We need the shaft for a small 18 V motor armature, 200,000 a year. Positions are in mm from the front face of the front bearing, rearwards.

- Bearings, bore 4 (0/-0.008), 4 wide: at 0 to 4 and 46.7 to 50.7. Each needs a shoulder on its inner side, 5.4 to 6 across.
- Gear pinion: ahead of 0, with its end face at 0. Blind bore 3.900 to 3.908, 7.5 deep.
- Laminated core: 9.7 to 21.2, bore 5.55, pressed on from the rear. It drives the shaft.
- Commutator: 29 to 46.3, bore 5.400 to 5.412, also from the rear.
- Loose insulating collar, bore 5.7: 4.5 to 9.4.

Stall torque is 0.6 N m, from core to pinion, either way. Top speed is 29,000 rpm. Core, commutator and bearings must run true to each other.

Core, commutator and rear bearing arrive from the rear, so the diameters step down that way: 5.6 mm body, 5.422 mm commutator seat, 4.004 mm journal. The core's 5.55 mm bore clears the seat and grips only on the body, where a straight knurl with crests 0.1 mm over size takes the torque.

The steel is 42CrMo4, headed from wire and hardened. Nose, journals and seat are then ground between 60-degree centres in one holding, which makes them concentric. Reliefs 1 mm wide and 0.15 mm deep let the wheel run out at both bearing shoulders. The front one is the weakest loaded section: 3.70 mm, 60 MPa at stall.

The nose is 3.918 mm, at least 0.007 mm tight in the pinion with a band of +0.002/-0.003. It is 6.5 mm long, so it stops 1 mm short of the bore's floor and the pinion can seat on the bearing.

CAD program (CadQuery, mm):

```python
"""Shaft. The commutator's seat is ground with the journals; it pilots the stack, which comes from the rear, up to the body's cone.
The solid starts at the shaft's nose, 6.5 ahead of the brief's datum, and runs rearwards along +Z.
Stations named _Z count from the pinion's front end, 23 ahead of that datum."""

from math import radians, sqrt, tan
import cadquery as cq

BEARING_BORE = 4
BEARING_W = 4
PINION_L = 23
PINION_BORE = 3.9
HUB_NOSE = 1.8
BUSH_BORE = 5.4
SHAFT_D, SEAT_D, JOURNAL_D, NOSE_D, NOSE_L = 5.6, BUSH_BORE + 0.022, BEARING_BORE + 0.004, PINION_BORE + 0.018, 6.5
SHAFT_CHAMFER, RELIEF_W, RELIEF_DEPTH, CENTRE_D, CENTRE_ANGLE = 0.3, 1, 0.15, 1.6, 60
CENTRE_DEPTH = CENTRE_D / 2 / tan(radians(CENTRE_ANGLE / 2))
SHOULDER_Z = PINION_L + BEARING_W
BAR_Z = 53.8
REAR_BEARING_Z = 69.7
HUB_Z = BAR_Z - HUB_NOSE
SHAFT_Z, SHAFT_END_Z = PINION_L - NOSE_L, REAR_BEARING_Z + BEARING_W
BODY_FROM, SEAT_FROM, SEAT_TO, SHAFT_L = [z - SHAFT_Z for z in (SHOULDER_Z, HUB_Z, REAR_BEARING_Z, SHAFT_END_Z)]  # from the shaft's nose

# A straight knurl under the core
# Its crests stand 0.1 over size, but it is drawn plain
nose, journal, body, seat, centre, c = NOSE_D / 2, JOURNAL_D / 2, SHAFT_D / 2, SEAT_D / 2, CENTRE_D / 2, SHAFT_CHAMFER

# The reliefs' corners are rounded to their full depth
relief = journal - RELIEF_DEPTH
mid = RELIEF_DEPTH * sqrt(0.5)
front_from, rear_to = BODY_FROM - RELIEF_W, SEAT_TO + RELIEF_W

shaft = (
    cq.Workplane("XZ")
    .moveTo(0, CENTRE_DEPTH)
    .lineTo(centre, 0)
    .lineTo(nose - c, 0)
    .lineTo(nose, c)
    .lineTo(nose, NOSE_L)
    .lineTo(journal, NOSE_L + c)
    .lineTo(journal, front_from)
    .threePointArc((journal - mid, front_from + RELIEF_DEPTH - mid), (relief, front_from + RELIEF_DEPTH))
    .lineTo(relief, BODY_FROM - RELIEF_DEPTH)
    .threePointArc((journal - mid, BODY_FROM - RELIEF_DEPTH + mid), (journal, BODY_FROM))
    .lineTo(body, BODY_FROM)
    .lineTo(body, SEAT_FROM - c)
    .lineTo(seat, SEAT_FROM)
    .lineTo(seat, SEAT_TO)
    .lineTo(journal, SEAT_TO)
    .threePointArc((journal - mid, SEAT_TO + RELIEF_DEPTH - mid), (relief, SEAT_TO + RELIEF_DEPTH))
    .lineTo(relief, rear_to - RELIEF_DEPTH)
    .threePointArc((journal - mid, rear_to - RELIEF_DEPTH + mid), (journal, rear_to))
    .lineTo(journal, SHAFT_L - c)
    .lineTo(journal - c, SHAFT_L)
    .lineTo(centre, SHAFT_L)
    .lineTo(0, SHAFT_L - CENTRE_DEPTH)
    .close()
    .revolve(360, (0, 0, 0), (0, 1, 0))
)

result = shaft
```
